- Job: press a small screen against its adhesive frame, and back it when someone pushes on the glass.
- In front: the screen's flat back, 31.6 wide and 35 high. The adhesive frame, open over a 29 x 29 window, bonds the screen's face to the front plate.
- Behind: a flat FR4 circuit board, 42.6 x 12.8 and 1.2 thick, held by two screws 37 apart, parallel to the screen with its centre on the same vertical line, 3.3 above the screen's centre. The gap between them is 0.7 mm.
- It must stay in place while the board is fitted.
- It must not bend the board or load the glass at one spot.
- A push on the face can reach 30 N.
- Dry indoor use, 10 to 30 °C. One per device, 3,000 a year.

The gap is only 0.7 and varies with the mouldings, so the filler has to be soft. Foam 1 mm thick is squeezed by 0.3, or 30%: enough to keep contact when the gap grows a little, without a hard load on the glass.

I make it 28 x 10. That stays 1.8 inside the screen's sides and 1.4 inside the board's upper and lower edges, so it may be stuck on slightly askew. Over that area a 30 N push is 30 / 280 = 0.11 MPa. The foam would flatten under it, and the board would get the whole push: spread over the middle 28 of the 37 between its screws, 30 N bends it by about 0.7 (E = 20,000 MPa, I = 12.8 x 1.2³ / 12 = 1.84 mm⁴). That is too much, so the cushion cannot take the push alone.

The adhesive frame has to take it. It holds the screen on 31.6 x 35 - 29 x 29 = 265 mm², so 30 N pulls on it with 0.11 MPa. A thin acrylic tape should bear that for a moment, and it stretches only some hundredths, so little more reaches the foam and the board. A push near the window's edge pulls harder on one side. Before the series, push with 30 N on the glass of the first devices, in the middle and at each edge, and see that the frame holds.

Adhesive on one side holds it to the screen during assembly, with its centre 3.3 above the screen's. The corners are rounded 1 mm, so they do not lift. It is a plain rectangle, die-cut from sheet.

The model, in build123d:

```python
"""Screen cushion."""

from build123d import *

CUSHION = (28, 10, 1)
BOARD_R = 1


def pad(w, h, t):
    with BuildPart() as block:
        with BuildSketch():
            RectangleRounded(w, h, BOARD_R)
        extrude(amount=t)
    return block.part


result = pad(*CUSHION)
```
